Our carriage ships without its steel rail. We need something in its channel that supports the balls in the post and lets the customer push the block straight onto the real rail, then keeps for reuse.

Measure from the steel rail's top and middle. That rail is 12 mm wide and 8 high, with 0.4 chamfers along its edges, and yours will be butted against its end on the same bed. Balls of 2.381 mm run 6.4 out and 2.5 down on both sides. A 0.5 mm wire lies inside each row, centred 4.9 out. Rubber lips at the block's ends are made 0.1 tight on a 12 x 8 rail, with tabs 1 wide reaching in to 4.6 at ball height.

The block is 45.8 long and must be supported throughout. It should slide off with under 3 N. Indoors, light oil. 200,000 a year, and it's given away with the block, so keep it cheap.

A giveaway that only has to guide and support is best moulded in polypropylene, which is cheap, slippery and unhurt by oil.

Outside it copies the steel rail, 12 x 8 mm, so the lips grip it and the block crosses the joint level. It is 48.5 long, a little more than the block, with 0.5 lead-ins at the ends.

The grooves have a radius of 1.29, 0.1 more than the balls, so they support without pinching. A slot 1 wide, in to 4.5, clears the wire; the tabs just fill its width and stop 0.1 short of its floor. Two side slides in the mould form grooves and slots.

Solid, it would sink and cool slowly. A pocket 44.5 x 7.7 is cored from below, leaving walls of about 2 mm. It steps in to 6 wide between the grooves, which keeps 1.5 mm behind the slots. Its flat floor leaves a 2 mm roof and takes two ejectors.

CAD program (FreeCAD, mm):

```python
"""Dummy rail, drawn upside down: its top is at z = 5 and its foot at z = 13. Its middle is at y = 0."""

import math

import FreeCAD as App
import Part
from FreeCAD import Vector

RAIL_W, RAIL_H, RAIL_FOOT, RAIL_CHAMFER = 12, 8, 13, 0.4
RAIL_TOP = RAIL_FOOT - RAIL_H
RELIEF_W, RELIEF_Y = 1, 4.5  # slot for the wire at the bottom of each groove
BALL_D = 2.381
ROW_Y, ROW_Z = 6.4, 7.5  # centre line of a loaded row
DRAFT, ROOT_R = 0.6, 0.35  # the rail's ends and the pocket's inner well take twice this draft; the radius runs round the pocket's floors
DUMMY_L = 48.5
DUMMY_LEAD = 0.5
GROOVE_PLAY = 0.1  # round the balls
POCKET_L, POCKET_W, POCKET_R, POCKET_DRAFT = 44.5, 7.7, 1.3, 4
LEDGE_Z, WELL_W, WELL_Z = 9.3, 6, 7  # the pocket narrows between the grooves
EJECTOR_PITCH, EJECTOR_D, EJECTOR_DEEP = 36.5, 3, 0.15
SIDES = (1, -1)


def both(y, z):
    """A place on each side of the rail."""
    return [Vector(0, side * y, z) for side in SIDES]


def grooves(radius):
    """A disc across each row."""
    return [Part.Face(Part.Wire(Part.makeCircle(radius, place, Vector(1, 0, 0)))) for place in both(ROW_Y, ROW_Z)]


def rail_section(grow):
    """The mini rail 12, larger all round by so much; its grooves are plain arcs, and the wire's slots are added where needed"""
    y = RAIL_W / 2 + grow
    low, high = RAIL_TOP - grow, RAIL_FOOT + grow
    c = RAIL_CHAMFER + grow / 2
    right = [(y - c, low), (y, low + c), (y, high - c), (y - c, high)]
    outline = right + [(-py, pz) for py, pz in reversed(right)]
    points = [Vector(0, py, pz) for py, pz in outline]
    section = Part.Face(Part.makePolygon(points + points[:1]))
    return section.cut(grooves(BALL_D / 2 - grow))


def relief_slot(side):
    """The wire's slot, from the centre line of the row inwards."""
    r = RELIEF_W / 2
    outer, inner = side * ROW_Y, side * (RELIEF_Y + r)
    a, b = Vector(0, outer, ROW_Z + r), Vector(0, inner, ROW_Z + r)
    c, d = Vector(0, inner, ROW_Z - r), Vector(0, outer, ROW_Z - r)
    end = Part.Arc(b, Vector(0, side * RELIEF_Y, ROW_Z), c).toShape()
    return Part.Face(Part.Wire([Part.makeLine(a, b), end, Part.makeLine(c, d), Part.makeLine(d, a)]))


def dummy_side_view():
    """The dummy rail from the side: its ends have draft and a lead-in."""
    slant = math.radians(2 * DRAFT)
    dx, dz = DUMMY_LEAD * math.sin(slant), DUMMY_LEAD * math.cos(slant)
    wide = DUMMY_L / 2
    narrow = wide - RAIL_H * math.tan(slant)
    right = [
        (narrow - DUMMY_LEAD, RAIL_TOP),
        (narrow + dx, RAIL_TOP + dz),
        (wide - dx, RAIL_FOOT - dz),
        (wide - DUMMY_LEAD, RAIL_FOOT),
    ]
    outline = right + [(-x, z) for x, z in reversed(right)]
    points = [Vector(x, 0, z) for x, z in outline]
    return Part.Face(Part.makePolygon(points + points[:1]))


def rounded_rectangle(length, width, radius, z):
    """A wire centred on the z axis."""
    x, y = length / 2 - radius, width / 2 - radius
    corners = [
        Part.makeCircle(radius, Vector(px, py, z), Vector(0, 0, 1), angle, angle + 90)
        for px, py, angle in ((x, y, 0), (-x, y, 90), (-x, -y, 180), (x, -y, 270))
    ]
    edges = []
    for corner, following in zip(corners, corners[1:] + corners[:1]):
        edges += [corner, Part.makeLine(corner.Vertexes[-1].Point, following.Vertexes[0].Point)]
    return Part.Wire(edges)


def pocket(length, width, top, bottom, draft):
    """The space of a pocket that narrows towards its floor, with a rounded root."""
    inset = (top - bottom) * math.tan(math.radians(draft))
    mouth = rounded_rectangle(length, width, POCKET_R, top)
    floor = rounded_rectangle(length - 2 * inset, width - 2 * inset, POCKET_R - inset, bottom)
    space = Part.makeLoft([mouth, floor], True, True)
    root = [e for e in space.Edges if abs(e.CenterOfMass.z - bottom) < 1e-4]
    return space.makeFillet(ROOT_R, root)


section = rail_section(0).cut(grooves(BALL_D / 2 + GROOVE_PLAY) + [relief_slot(side) for side in SIDES])
rail = section.translated(Vector(-DUMMY_L / 2, 0, 0)).extrude(Vector(DUMMY_L, 0, 0))
rail = rail.common(dummy_side_view().translated(Vector(0, -RAIL_W, 0)).extrude(Vector(0, 2 * RAIL_W, 0)))
rail = rail.cut(pocket(POCKET_L, POCKET_W, RAIL_FOOT, LEDGE_Z, POCKET_DRAFT))
rail = rail.cut(pocket(POCKET_L - POCKET_W + WELL_W, WELL_W, LEDGE_Z, WELL_Z, 2 * DRAFT))
for side in SIDES:
    place = Vector(side * EJECTOR_PITCH / 2, 0, WELL_Z - EJECTOR_DEEP)
    rail = rail.cut(Part.makeCylinder(EJECTOR_D / 2, EJECTOR_DEEP, place))

result = rail
Part.show(result)
```
